A show figure's soft body has an opening underneath, through which mechanics reach two motors. This piece closes it and must not be noticed.

- Opening: 430 mm long, 170 mm wide, centred under the body, in padding 26 mm thick.
- The body's sections are upright ellipses. At 70, 210 and 340 mm from the opening's rear edge, their half widths are 300, 295 and 270 mm and their half heights 398, 383 and 358 mm. The lowest points drop by 22 and 42 mm from the first to the others.
- A bought concealed zip runs all round. It fills 3 mm of gap and lies 2 to 9 mm under the surface.
- It hangs by the zip and carries only itself.
- It must bend aside by hand, and match its surroundings in touch and colour.
- 30 a year.

A rigid cover would feel different and show its outline whenever the soft body around it is pressed. The flap is therefore soft foam, as thick as its surroundings: 26 mm. It is light, so the zip can carry it, and it folds aside in the hand.

The outline is the opening less the zip's 3 mm on every side, 424 x 164 mm. Its edges are plain and upright, which gives the zip's tape a smooth face to be glued to. The zip's slider cannot run round square corners, so the four corners are rounded to a radius of 40 mm. The padding's designer is asked to round the opening's to 43 mm, which keeps the 3 mm gap, and to allow for a zip about 70 mm shorter than square corners would take. Outer and inner faces follow the body's ellipses, so no step shows at the seam.

Cutting it from sheet would give a flat piece, and the body bulges by 15 to 18 mm across the flap's width, though lengthwise it is straight within 2 mm. Bent to that and held only by its zip, the sheet would pull back toward flat and show at the seam. It is foamed in a two-part mould that opens downward, and 30 a year then have the same edge for the same zip. A hide of stretch fabric and coloured silicone goes on afterwards.

The part in CadQuery (millimetres):

```python
"""Belly flap, where it sits in the body: x points forward, y to the left and z up from the floor. The opening's rear edge is at x = 260, its middle at y = 0."""

import math
import cadquery as cq

TURN_X, NECK_YAW = 900, -28  # neck turn; at mid-swing the neck points to the right
NOD = (100, 1035.5)
TAIL_X, TAIL_PITCH = -300, 500  # sway axis, and from each hinge to the next
TAIL_YAWS = (8, 7, 7)  # the tail's curve at mid-swing
WALL = 26
ZIP = 3
BODY = [(-1868, 946, 962, 8), (-1845, 937, 976, 19), (-1700, 945, 1020, 36), (-1500, 970, 1090, 56), (-1300, 988, 1160, 80),
        (-1050, 1015, 1250, 103), (-800, 1042, 1358, 130), (-550, 1048, 1455, 162), (-300, 1020, 1527, 205), (-150, 955, 1574, 228),
        (0, 890, 1624, 245), (180, 855, 1646, 280), (330, 830, 1626, 300), (470, 808, 1574, 295), (600, 788, 1504, 270),
        (740, 768, 1414, 232), (830, 785, 1350, 210), (900, 830, 1326, 195), (1000, 900, 1324, 172), (1150, 945, 1332, 155),
        (1250, 957, 1334, 151), (1360, 964, 1344, 150), (1470, 965, 1372, 154)]
TAIL_SEAMS = (-1868, -1402, -1190, -950, -690, -528, -250)
TRUNK_ENDS, NECK_BEND, NECK_SEAM = (-250, 860), 1250, 1360
BELLY_FLAP = (260, 690, 170)
FLAP_CORNER = 40  # the zip's slider runs round it; the opening's corners are larger by ZIP
TRUNK_MARKS = [
    (40, 62, (630, 1300), (675, 1220), (695, 1180)), (26, 55, (760, 1100), (765, 1060)),  # shoulder blade, and its blend into the arm
    (-12, 26, (575, 1280), (600, 1120), (630, 960)),  # crease behind it
    (38, 55, (-40, 1510), (120, 1500)),  # crest of the hip
    (20, 24, (150, 1440), (185, 1200), (240, 1020), (340, 915)),  # flank fold
    (-16, 34, (215, 1440), (250, 1220), (295, 1060)),
    (-12, 75, (480, 1330), (490, 1210)),  # hollow over the ribs
    (12, 34, (200, 1570), (400, 1530), (560, 1450), (700, 1350)),  # muscle beside the spine
    (-6, 16, (425, 1110), (410, 1145), (370, 1145), (355, 1110), (370, 1080), (410, 1080), (425, 1110)),
    (-5, 16, (480, 1115), (455, 1175), (390, 1205), (325, 1175)),  # whorl on the flank
    *[(-7, 15, (305 + 8 * k, 1075 - 52 * k), (365 + 6 * k, 1026 - 50 * k), (435 + 8 * k, 1030 - 51 * k), (495 + 34 * k, 1075 - 48 * k)) for k in range(4)],  # belly wrinkles round it
    *[(-6, 16, (340 + 62 * k, 1590 - 27 * k), (300 + 58 * k, 1490 - 24 * k)) for k in range(6)]]  # ribs across the muscle of the back
FOLD_COUNT, FOLD_DEPTH, FOLD_SINK, FOLD_SLANT = 5, 24, 14, 0.2  # the neck's pleats go through its wall, and unfold as it turns
THROAT_EDGE = (-0.66, -0.4, 8)  # the ridge that they run out in: its place on the half height at trunk and head, and how far it stands out


def polar(radius, angle, about=(0, 0)):
    return (about[0] + radius * math.cos(math.radians(angle)), about[1] + radius * math.sin(math.radians(angle)))


def row_at(rows, key):
    """The row at key, on curves that pass through the given rows and never overshoot them."""
    k = min(max(sum(r[0] <= key for r in rows) - 1, 0), len(rows) - 2)

    def rate(i, c):
        i = min(max(i, 0), len(rows) - 2)
        return (rows[i + 1][c] - rows[i][c]) / (rows[i + 1][0] - rows[i][0])

    def slope(i, c):
        p, q = rate(i - 1, c), rate(i, c)
        return 2 * p * q / (p + q) if p * q > 0 else 0

    h = rows[k + 1][0] - rows[k][0]
    t = (key - rows[k][0]) / h
    return [(1 + 2 * t) * (1 - t) ** 2 * rows[k][c] + t * (1 - t) ** 2 * h * slope(k, c) + t * t * (3 - 2 * t) * rows[k + 1][c] + t * t * (t - 1) * h * slope(k + 1, c)
            for c in range(1, len(rows[0]))]


def steps(first, last, count):
    return [first + (last - first) * k / count for k in range(count + 1)]


def ease(value, start, end):
    t = min(max((value - start) / (end - start), 0), 1)
    return t * t * (3 - 2 * t)


def relief(marks, x, z):
    """How far the ridges and hollows lift the skin at one place of the side view."""
    def distance(a, b):
        dx, dz = b[0] - a[0], b[1] - a[1]
        t = min(max(((x - a[0]) * dx + (z - a[1]) * dz) / (dx * dx + dz * dz), 0), 1)
        return math.hypot(x - a[0] - t * dx, z - a[1] - t * dz)

    return sum(height * math.exp(-(min(map(distance, line, line[1:])) / width) ** 2) for height, width, *line in marks)


def swung(point, about_x, angle):
    c, s = polar(1, angle)
    x, y, z = point
    return (about_x + (x - about_x) * c - y * s, (x - about_x) * s + y * c, z)


def pleat(u, s):
    """How far the neck's folds lift its skin; they lean forward, and run out above the throat."""
    along = (u - TRUNK_ENDS[1]) / (NECK_SEAM - TRUNK_ENDS[1])
    if not 0 < along < 1:
        return 0
    (back, front, ridge), swell = THROAT_EDGE, math.sin(math.pi * along)
    over = s - back - (front - back) * along
    wave = FOLD_DEPTH * math.sin(math.pi * FOLD_COUNT * (along - FOLD_SLANT * s * swell ** 2)) ** 2 - FOLD_SINK * swell
    return wave * ease(over, -0.05, 0.35) + ridge * swell * math.exp(-(over / 0.18) ** 2)


def body_point(u, angle, wall=0):
    """A point of tail, trunk or neck: u along the spine, angle round it from the left flank upward; with wall, of the room inside."""
    low, high, half = row_at(BODY, u)
    c, s = polar(1, angle)
    fold = pleat(u, s)
    y, z = (half - wall + fold) * c, (low + high) / 2 + ((high - low) / 2 - wall + fold / 2) * s
    if not wall and TRUNK_ENDS[0] < u < TRUNK_ENDS[1]:
        y += relief(TRUNK_MARKS, u, z) * math.tanh(3 * c) * ease(u, TRUNK_ENDS[1], TRUNK_ENDS[1] - 60)
    x, middle, _ = swung((u, 0, z), TURN_X, NECK_YAW * ease(u, TRUNK_ENDS[1], TURN_X + NOD[0]))
    point = (*polar(y, 90 + NECK_YAW * ease(u, TRUNK_ENDS[1], NECK_BEND), (x, middle)), z)
    for k in (2, 1, 0):
        point = swung(point, TAIL_X - k * TAIL_PITCH, TAIL_YAWS[k] * ease(u, TAIL_SEAMS[6 - 2 * k], TAIL_SEAMS[5 - 2 * k]))
    return point


def sculpt(point, stations, count, seam=-97, **more):
    """A smooth solid through one closed section at each station."""
    rings = [[cq.Vector(*point(s, angle, **more)) for angle in steps(seam, seam + 360, count)[:-1]] for s in stations]
    return cq.Solid.makeLoft([cq.Wire.assembleEdges([cq.Edge.makeSpline(ring, periodic=True, parameters=list(range(count + 1)))]) for ring in rings])


def trunk_room():
    first, last = TRUNK_ENDS
    return sculpt(body_point, steps(first - 4, last + 4, 14), 16, wall=WALL)


def belly_foam():
    first, last, width = BELLY_FLAP
    outer = sculpt(body_point, steps(first, last, 10), 48)
    outline = (
        cq.Workplane("XY", origin=((first + last) / 2, 0, 0))
        .rect(last - first - 2 * ZIP, width - 2 * ZIP)
        .extrude(1000)
        .edges("|Z")
        .fillet(FLAP_CORNER)
    )
    return (
        cq.Workplane(obj=outer)
        .intersect(outline, clean=False)
        .cut(cq.Workplane(obj=trunk_room()), clean=False)
    )


result = belly_foam()
```
